- Two of these close the ends of a steel sleeve that links a patient lift's pump ram to its carriage. A 25 mm rod passes through each.
- Datum: the sleeve's end face. The sleeve is 32 mm outside and 29 inside, with a 6 mm hole in one side, 25 mm in from the end.
- At the upper end an 8 mm pin goes right across, 12 mm in, at a right angle to that hole. The lower end has no such pin, but the same part should serve.
- The rod must float by about half a millimetre all round, so that the carriage never pushes the ram sideways.
- Below the sleeve there are 23 mm of free height above the pump.
- The pins carry the lift's thrust; this part only guides.
- Water and some grease. It must go in without tools and stay in.
- 4,000 a year.

With no thrust to carry, and water and grease about, this is a job for plastic. Acetal slides well and is springy enough for a snap fit, and 4,000 a year pay for an injection mould.

A sleeve 30 mm long goes into the tube, under a head 20 mm high that overlaps the tube's edge by 0.6 and leaves 3 mm above the pump. The barb stands 0.8 mm proud on a tongue 8 mm wide, between two slits 19 mm long. The tongue bends in as the collar is pushed home, and the barb springs into the 6 mm hole.

The bore is 26 for the 25 mm rod. Only a land of 12 mm is parallel; from there the bore opens by 0.6 degrees a side toward both ends, so that two cores can be drawn. A 9 mm cross hole, drilled after moulding, clears the 8 mm pin. At the lower end it does no harm, so one part serves both.

The model, in CadQuery:

```python
"""Ram collar."""

from math import radians, sin
import cadquery as cq

SIDES = (-1, 1)
RAM_SLEEVE_D, RAM_SLEEVE_WALL = 32, 1.5
COLLAR_H, COLLAR_LIP, DRAFT = 20, 0.6, 0.6
COLLAR_SLEEVE = 30
LAND = 12
RAM_PLAY = 1
BARB_AT = 25
BARB_D = 5.6
BARB_H = 0.8
TONGUE_W = 8
TONGUE_L = 19
SLIT = 2
RAM_D = 25
SLEEVE_TOP = 608
HEIGHT_PIN_Z = 596


def revolved(profile):
    """A round piece from the (radius, z) corners of its section."""
    return cq.Workplane("XZ").polyline(profile).close().revolve(360, (0, 0, 0), (0, 1, 0))


def slope(length):
    return length * sin(radians(DRAFT))


def waist(d, bottom, land, top):
    """A moulded bore: a parallel land, from which it opens with draft toward both ends, and a lead-in at the top."""
    r, mouth = d / 2, d / 2 + slope(top - land)
    return [(0, bottom), (r + slope(land - LAND - bottom), bottom), (r, land - LAND), (r, land), (mouth, top - 0.6), (mouth + 0.6, top), (0, top)]


RAM_COLLAR_WAIST = waist(RAM_D + RAM_PLAY, -COLLAR_SLEEVE, 0, COLLAR_H)  # the ram floats in it, and only pushes


def liner(seat, length, head, bore):
    """A plastic sleeve that is pushed into a tube along -z, until its barb snaps into a hole"""
    r = seat / 2 + 0.04
    barb = cq.Workplane("XZ", origin=(0, seat / 2 - 1, -BARB_AT)).circle(BARB_D / 2).extrude(-(1 + BARB_H))
    ramp = cq.Plane((0, seat / 2 + BARB_H, -BARB_AT), (1, 0, 0), (0, -BARB_D / 2, BARB_H + 0.1))
    barb = barb.cut(cq.Workplane(ramp).rect(2 * BARB_D, 2 * BARB_D).extrude(-BARB_D))  # lead-in
    sleeve = revolved([(0, -length), (r - 0.4, -length), (r, 1 - length), (r, 0), *head])
    return sleeve.union(barb).cut(revolved(bore))


seat = RAM_SLEEVE_D - 2 * RAM_SLEEVE_WALL
head = RAM_SLEEVE_D / 2 + COLLAR_LIP

piece = liner(
    seat,
    COLLAR_SLEEVE,
    [(head, 0.1), (head, COLLAR_H - 0.3), (head - 8, COLLAR_H), (0, COLLAR_H)],
    RAM_COLLAR_WAIST,
)
piece = piece.edges("%CIRCLE").edges(cq.selectors.RadiusNthSelector(-1)).edges(">Z").fillet(2)

# the barb stands on a tongue
slits = (
    cq.Workplane("XZ", origin=(0, seat / 2, 0))
    .pushPoints([(s * (TONGUE_W + SLIT) / 2, -COLLAR_SLEEVE) for s in SIDES])
    .slot2D(2 * TONGUE_L, SLIT, 90)
    .extrude(6)
)

# room for the height pin
pin_hole = cq.Workplane("YZ", origin=(0, 0, HEIGHT_PIN_Z - SLEEVE_TOP)).circle(9 / 2).extrude(25, both=True)

result = piece.cut(slits).cut(pin_hole)
```
